We need the rear clamp for the foot of a wearable lifting aid's sprung spine. Two leaf springs, each 20 mm wide, lie in front of a 2.5 mm plate. When the wearer bends, their feet kick rearward through that plate, and your part holds them.

Datum: the middle of the screw line, on the plate's rear face. The leaves are centred 15 mm to each side. Two M5 steel screws come through from the front, 30.2 mm to each side, and end 8.5 mm behind the plate. The plate reaches 8 mm below the line; above it, an opening starts 10 mm up. A cover leaves 9 mm of depth behind the plate.

At the end of the spine's bend the push is 5 kN, half from each leaf. Sweat may get in. 2,000 a year.

This is a short beam, held at its ends by the screws and pushed at two places between them. Each leaf gives 2.5 kN at 15.2 mm from its screw, a moment of 38 N m. A bar 16 mm wide and 8 mm thick has a section modulus of 171 mm³, so it sees 223 MPa. That is safe in 7075-T6, which yields at 503, and too much for a soft sheet alloy such as 5052.

The 9 mm of depth has no room for nuts behind such a bar, so the bar itself is tapped M5 through its full 8 mm. The 16 mm width, centred on the screws, fits on the plate between its foot and its opening.

The outline is laser cut with 7 mm corners, the holes are drilled and tapped in a jig, and the bar is tumbled and anodised against sweat, with the threads masked.

The model, in CadQuery:

```python
"""Leaf clamp. Behind the spine's foot, where the leaves' ends kick rearward; the two M5 screws from the front are driven into it."""

import cadquery as cq

CLAMP_WIDTH = 16
CLAMP_THICK = 8
BELT_SCREW = (30.2, 26)

CLAMP_BOLTS = [(-BELT_SCREW[0], 0), (BELT_SCREW[0], 0)]

# A bar across both leaves, held by a screw at each end.
clamp = (
    cq.Workplane("XY")
    .box(2 * BELT_SCREW[0] + CLAMP_WIDTH, CLAMP_WIDTH, CLAMP_THICK, centered=(True, True, False))
    .edges("|Z")
    .fillet(CLAMP_WIDTH / 2 - 1)
    .faces(">Z")
    .workplane(origin=(0, 0, CLAMP_THICK))
    .pushPoints(CLAMP_BOLTS)
    .hole(5)
)

result = clamp
```
